A microscope stage's left-right table runs between two rows of 3 mm balls, and this bar closes the front row. It stands on a flat deck, 1 mm from the table's side, with the row's centre 4 mm above the deck; the table's top plate passes 12.5 mm above it. The balls roll on triangular wires with 1.1 mm legs, 166 mm long, two in this bar, with 2 x 6 mm pins at their ends. Measured from the bar's inner face and mid-length, the deck has 3.4 mm holes 10 mm out at ±16 and ±48 mm, through which M3 screws reach up 6.5 mm. Cone-point M3 screws rise 10 mm out at 0 and ±58 mm, and M4 screw ends come level with the deck at ±80 mm. The deck ends 20 mm out and is 180 mm long. Up to 38 N bears on the row, tipping it lengthwise. Make 1,000 a year.

Tipping loads one end of the row downward and the other upward, so the bar needs a groove that holds both ways and a means of taking out play. It is milled from 6061-T6, 180 x 20 x 12 mm, which clears the top plate by 0.5 mm.

The groove is 3.22 mm high, from 3 × cos 45° + 1.1, and 1.11 mm deep, which leaves the 1 mm gap. Reamed holes at its ends take the stop pins.

Four blind M3 threads, 7.5 mm deep, take the screws from below, so the top stays plain. Three 90° conical seats lie 10.4 mm out, 0.4 mm further than the cone-point screws. As these rise, they push the bar inward onto the balls, within the 0.2 mm that the deck's holes allow. Two reliefs 1 mm deep keep the M4 screw ends from lifting the bar.

CAD program (OpenSCAD, mm):

```openscad
// Front guide.

$fn = 96;

WIDTH = 180;
CORNER = 2.5;
PITCH = 0.5;  // M3
CLEAR = 4.5;  // M4
BAR_TAP = 7.5;
PIN_D = 2;
PIN_L = 6;
BALL_D = 3;
WIRE_LEG = 1.1;
GAP = 1;
GROOVE_H = BALL_D * cos(45) + WIRE_LEG;
GROOVE_DEPTH = (GROOVE_H - GAP) / 2;
DISC_D = 20;  // the keyseat cutter, which runs out at the grooves' ends
X_GROOVE_L = WIDTH - 12;
STOP_PIN_DEPTH = PIN_L + 1;
PRELOAD_AT = [-58, 0, 58];
CONE_SEAT = 1.7;
CONE_OFFSET = 0.4;
X_ROW_Z = 16;
MID_Z = 8;
MID_T = 4;
DECK = MID_Z + MID_T;
GUIDE_SCREW_X = 80;
BAR_W = 20;
FRONT_BAR_H = 12;
BAR_SCREWS = [-48, -16, 16, 48];
TIP_ROOM = 1;  // over the ends of the M4 screws
eps = 0.01;

// A blind hole from z = 0 upwards.
module hole(d, depth) {
    translate([0, 0, -eps]) cylinder(d = d, h = depth + eps);
}

// A blind thread, drilled two pitches deeper.
module tapped(d, depth) {
    hole(d, depth);
    hole(d - PITCH, depth + 2 * PITCH);
}

// A blind hole for a pin, drilled a little deeper.
module reamed(depth) {
    hole(PIN_D, depth);
    hole(PIN_D - 0.2, depth + 0.5);
}

module cone_seat() {
    translate([0, 0, -eps])
        cylinder(r1 = CONE_SEAT + eps, r2 = 0, h = CONE_SEAT + eps);
}

// What a disc cutter takes out along a straight line.
module disc_cut(length, width) {
    hull()
        for (s = [-1, 1])
            translate([s * length / 2, 0, 0])
                cylinder(d = DISC_D, h = width, center = true);
}

// A groove in the face on y = 0, with the holes for its stop pins.
module race_groove(length) {
    translate([0, GROOVE_DEPTH - DISC_D / 2, 0])
        disc_cut(length, GROOVE_H);
    for (s = [-1, 1])
        translate([s * length / 2, 0, 0])
            rotate([-90, 0, 0])
                reamed(STOP_PIN_DEPTH);
}

module outline() {
    hull() {
        translate([-WIDTH / 2, 0])
            square([WIDTH, BAR_W - CORNER]);
        for (s = [-1, 1])
            translate([s * (WIDTH / 2 - CORNER), BAR_W - CORNER])
                circle(r = CORNER);
    }
}

// Its grooved face lies on y = 0.
module x_guide(height) {
    difference() {
        linear_extrude(height) outline();
        translate([0, 0, X_ROW_Z - DECK])
            race_groove(X_GROOVE_L);
        for (x = BAR_SCREWS)
            translate([x, BAR_W / 2, 0])
                tapped(3, BAR_TAP);
        for (s = [-1, 1])
            translate([s * GUIDE_SCREW_X, BAR_W / 2, 0])
                hole(CLEAR, TIP_ROOM);
    }
}

difference() {
    x_guide(FRONT_BAR_H);
    for (x = PRELOAD_AT)
        translate([x, BAR_W / 2 + CONE_OFFSET, 0])
            cone_seat();
}
```
